Between two joints of an exoskeleton's leg, a bar slides out of an aluminium channel to set the length. A sleeve has to cover the channel's lower part and the cable stored there. x runs down the link from the upper joint, y across, z away from the wearer.

- Channel: y = ±19, z = −9 to 10, ending at x = 318.
- Bar: 29.6 mm wide, z = −8 to 6. It leaves the channel's end.
- Cable loop: x = 180 to 252, y = ±16, up to z = 22.
- Fixing: one M3 thread at x = 187, y = 0, facing the wearer at z = −11.
- Two M6 countersunk screws at x = 260 and 290 are undone from the wearer's side with the sleeve on. Their heads are 13.4 mm wide.
- A cuff's block reaches to x = 181, y = ±11, through the wearer's side.
- The upper cover ends at x = 172, 47 mm wide. The next joint's cover can come up to x = 326, on the shortest link with the knee bent to its stop.
- It takes knocks from furniture. 400 a year are needed.

One screw at the top must hold a long cover that doesn't rattle. With 400 a year all alike, I mould it in ABS, 2 mm thick.

The sleeve runs from x = 176 to 323, so it stays 3 mm clear of the next joint, even with the knee bent to its stop. It is 49 mm wide at the screw and tapers by 0.55° a side, which lets the long core draw out of the open upper end. The lower end is closed except for a 30.6 × 15 mm opening for the bar.

Near that end, six ribs bear on the channel's flanks, back and legs and locate the sleeve where it has no screw. They are 1.3 mm thick against the 2 mm wall, to limit sink marks outside.

One slide on the wearer's side forms all the windows: a 15 mm wide slot for the two lock screws, the fixing hole, and a notch for the cuff's block. The notch is open to the upper edge, so the sleeve can slide on along the link.

The model, in build123d:

```python
"""Link sleeve."""

from functools import cache
from math import radians, tan
from build123d import *

LEFT, RIGHT = -1, 1
SIDES = (LEFT, RIGHT)
BAR_W = 29.6
BAR_Z0 = -8
BAR_Z1 = 6
CHANNEL_X1 = 318
CHANNEL_W = 38
CHANNEL_WALL = 4
CHANNEL_Z0 = -9
CHANNEL_Z1 = 10
WEB_Z = CHANNEL_Z1 - CHANNEL_WALL
LOCK_X = 275
LOCK_PITCH = 30
SLEEVE_X0, SLEEVE_X1, SLEEVE_W, SLEEVE_TOP, SLEEVE_WALL, SLEEVE_ROUND, SLEEVE_SCREW_X = 176, 323, 49, 35.5, 2, 20, 187
SLEEVE_SPACER = 17
SLEEVE_DRAFT = 0.55
SLEEVE_NOSE = 4
RIB = 1.3
CUFF_Z = -16
BLOCK_L, BLOCK_W = 32, 22
CUFF = {"thigh": dict(at=165, r=80, span=154, lead=45, lead_r=14), "shank": dict(at=88, r=60, span=122, lead=70, lead_r=14)}
CLEAR = {3: 3.4, 4: 4.5, 5: 5.5, 6: 6.6}


def block(xs, ys, zs, mode=Mode.ADD):
    with Locations(tuple((a + b) / 2 for a, b in (xs, ys, zs))):
        Box(*(abs(b - a) for a, b in (xs, ys, zs)), mode=mode)


def rounded(corners, plane=Plane.XY):
    """A polygon of (x, y) or (x, y, radius) corners."""
    spots = [c[:2] for c in corners]
    if sum(a[0] * b[1] - b[0] * a[1] for a, b in zip(spots, spots[1:] + spots[:1])) < 0:
        spots.reverse()
    with BuildSketch(plane) as outline:
        Polygon(*spots, align=None)
        for x, y, *r in corners:
            if r and r[0]:
                fillet(outline.vertices().sort_by_distance((x, y, 0))[0], r[0])
    return outline.sketch


SLEEVE_FLOOR = WEB_Z - SLEEVE_SPACER


@cache
def sleeve_skin(wall=0.0):
    """The sizes hold at the sleeve's screw; it narrows down the link."""
    def section(x):
        inset = wall + (x - SLEEVE_SCREW_X) * tan(radians(SLEEVE_DRAFT))
        half, z0, z1 = SLEEVE_W / 2 - inset, SLEEVE_FLOOR - SLEEVE_WALL + inset, SLEEVE_TOP - inset
        return rounded([(-half, z0, 6 - inset), (half, z0, 6 - inset), (half, z1, SLEEVE_ROUND - inset), (-half, z1, SLEEVE_ROUND - inset)], Plane.YZ.offset(x))
    with BuildPart() as skin:
        loft([section(SLEEVE_X0), section(SLEEVE_X1 - wall)], ruled=True)
        fillet(skin.faces().sort_by(Axis.X)[-1].edges(), SLEEVE_NOSE - wall)
    return skin.part


def sleeve_windows(z0, mode=Mode.SUBTRACT):
    """For the cuff block, the length lock's screws and the sleeve's own"""
    with BuildSketch(Plane.XY.offset(z0)) as windows:
        with Locations((SLEEVE_X0, 0)):
            Rectangle(CUFF["thigh"]["at"] + BLOCK_L / 2 + 1 - SLEEVE_X0, BLOCK_W + 2, align=(Align.MIN, Align.CENTER))
        with Locations((LOCK_X, 0)):
            SlotCenterToCenter(LOCK_PITCH, 15)
        with Locations((SLEEVE_SCREW_X, 0)):
            Circle(CLEAR[3] / 2)
    extrude(windows.sketch, CHANNEL_Z0 - z0, mode=mode)


def sleeve_ribs(x, side):
    """Three ribs in section; they bear on the channel's flank, back and leg at its lower end"""
    less, flank, wall = (CHANNEL_X1 - x) * tan(radians(SLEEVE_DRAFT)), CHANNEL_W / 2, SLEEVE_W / 2 - SLEEVE_WALL - 0.6
    spans = [(flank + less, wall, less, RIB - less), (flank - 2 + less, wall, CHANNEL_Z1 + less, CHANNEL_Z1 + RIB - less),
             (flank - 3.5 + less, flank - 3.5 + RIB - less, SLEEVE_FLOOR + 0.6, CHANNEL_Z0 - less)]
    return [rounded([(side * y0, z0), (side * y1, z0), (side * y1, z1), (side * y0, z1)], Plane.YZ.offset(x)) for y0, y1, z0, z1 in spans]


@cache
def make_link_sleeve():
    with BuildPart() as ribs:
        for side in SIDES:
            for ends in zip(sleeve_ribs(CHANNEL_X1 - 16, side), sleeve_ribs(SLEEVE_X1, side)):
                loft(ends, ruled=True)
        add(sleeve_skin(SLEEVE_WALL / 2), mode=Mode.INTERSECT)
    with BuildPart() as part:
        add(sleeve_skin())
        add(sleeve_skin(SLEEVE_WALL), mode=Mode.SUBTRACT)
        block((CHANNEL_X1, SLEEVE_X1), (-BAR_W / 2 - 0.5, BAR_W / 2 + 0.5), (BAR_Z0 - 0.5, BAR_Z1 + 0.5), Mode.SUBTRACT)  # the bar's way out
        add(ribs.part)
        sleeve_windows(CUFF_Z)
    return part.part


result = make_link_sleeve()
```
